Design the end wall of a motor cover, opposite the mounting plate. It lets cooling air in and the mains cord through.

It is welded inside folded walls that leave 97 × 117 mm, with 4.5 mm corners. From the middle of that opening:

- the motor's fan, 50 mm across, turns about (−10, 19), some 18 mm behind this wall;
- the cord enters at (0, −47) through a snap-in bushing with a 15.8 mm neck, flattened to 13.9 mm;
- a baffle is welded to the inner face, with its top at −54.5;
- a 48 × 30 mm label goes at (−21, −22).

Air leaves elsewhere through about 510 mm², and the inlet shouldn't be the tighter of the two. A 4 mm rod must not get in. The wall is powder coated and may take 100 N from a hand. 500 a year.

Air area and the 4 mm rod pull against each other, so the inlet is many narrow slots. Six slots 3.5 mm wide lie within a 50 mm circle centred on the fan. Together they open about 845 mm², well over the 510 mm² of the outlet. At a 7 mm pitch the webs are also 3.5 mm, more than twice the sheet's thickness, so they stay flat under the laser.

The bushing's hole is a double D of 16.1 × 14.2 mm, which leaves 0.3 mm for the coat. Its flats lie top and bottom. The lower one then clears the baffle by 0.4 mm, where a full circle would run into it.

The plate is flat DC01, 1.5 mm thick and 96.6 × 116.6 mm, with 4.3 mm corners. That leaves 0.2 mm all round for the weld's root. Slots and hole come from the same laser cut, so there is no tooling.

CAD program (OpenSCAD, mm):

```openscad
// Cover end.

$fn = 96;

COVER_T = 1.5;
BOX_W = 100;
BOX_H = 120;
BOX_R = 6;
BOX_FLOOR = 7;
END_GAP = 0.2;  // root gap all round this wall; the weld's bead and its dressed radius are not drawn
BOX_Z = BOX_FLOOR + BOX_H / 2;
VENT_D = 48;
VENT_W = 3.5;
VENT_PITCH = 7;
VENT_COUNT = 6;
VENT_ANGLE = 40;
CORD_Z = 20;
RELIEF_D = 15.8;
RELIEF_FLATS = 13.9;
RELIEF_PLAY = 0.3;
SHAFT_Y = -10;
SHAFT_Z = 38;
ROTOR_RISE = 48;
SHAFT_AT = [SHAFT_Y, SHAFT_Z - BOX_Z];
INNER_W = BOX_W - 2 * (COVER_T + END_GAP);
INNER_H = BOX_H - 2 * (COVER_T + END_GAP);
INNER_R = BOX_R - COVER_T - END_GAP;

module rounded_rectangle(w, h, r) {
    offset(r = r)
        square([w - 2 * r, h - 2 * r], center = true);
}

module slot(length, width) {
    hull()
        for (side = [-1, 1])
            translate([side * (length - width) / 2, 0])
                circle(d = width);
}

module vents() {
    for (k = [0 : VENT_COUNT - 1]) {
        across = (k - (VENT_COUNT - 1) / 2) * VENT_PITCH;
        translate([0, across])
            slot(round(sqrt(pow(VENT_D, 2) - 4 * pow(across, 2))), VENT_W);
    }
}

module relief() {
    intersection() {
        circle(d = RELIEF_D + RELIEF_PLAY);
        square([2 * RELIEF_D, RELIEF_FLATS + RELIEF_PLAY], center = true);
    }
}

linear_extrude(height = COVER_T)
    difference() {
        rounded_rectangle(INNER_W, INNER_H, INNER_R);
        translate([SHAFT_Y, SHAFT_AT[1] + ROTOR_RISE])  // vents, behind the fan
            rotate(VENT_ANGLE)
                vents();
        translate([0, CORD_Z - BOX_Z])
            relief();
    }
```
